Each of these turns a geared motor's swing, up to 55° either way, into the stroke of a pushrod that tips a laboratory shaker's platform. Each shaker has two, so 4,000 a year. Measure z along the motor shaft from the rod's centre plane. The shaft is 8 mm across and starts at z 6, with a 1 mm deep flat as far as z 22. The rod swivels on an M5 × 25 cap screw 11 mm from the axis. The screw's head bears at z -4; rod end, sleeve and sensor vane take up its shank to z 12, where the crank begins. Motor screw heads on a 32 mm circle reach z 22.8, and a sensor stands 17 mm from the axis. The rod's force is 2.25 N m / 6 mm = 375 N, or about 560 N when a hand drives the motor backwards. Cold rooms bring condensation.

The crank passes up to 560 N × 6 mm = 3.4 N m between rod and shaft, through two M5 threads. I make it a plain disc, turned and drilled from 32 mm bar, so its outline needs no milling. Free-cutting steel gives strong, clean threads, and zinc protects it from condensation.

The disc's 16 mm radius leaves 2.5 mm of steel outside the pin thread and passes the sensor with 1 mm to spare.

It is 10 mm thick, from z 12 to z 22. The pin screw ends at z 21 and so has 9 mm of thread. The motor's screw heads are 0.8 mm behind the disc, so it can't be much thicker.

A set screw holds it on the shaft's flat. Its thread runs in from the rim at half thickness, opposite the pin. On the pin's side it would cut through the pin thread; here it has 12 mm of solid steel.

The model, in CadQuery:

```python
"""Crank. The model's z 0 is the face at z 12 along the motor shaft."""

import cadquery as cq

EDGE = 0.5
THROW = 11
CRANK_D = 32
CRANK_T = 10
SHAFT_D = 8

crank = (
    cq.Workplane("XY")
    .circle(CRANK_D / 2)
    .extrude(CRANK_T)
    .edges("%CIRCLE")
    .chamfer(EDGE)
)
crank = crank.faces(">Z").workplane(origin=(0, 0, CRANK_T)).hole(SHAFT_D)
crank = crank.faces(">Z").workplane(origin=(THROW, 0, CRANK_T)).hole(5)

# the set screw bears on the shaft's flat
set_screw = (
    cq.Workplane("YZ", origin=(0, 0, CRANK_T / 2))
    .circle(2.5)
    .extrude(-CRANK_D)
)

result = crank.cut(set_screw)
```
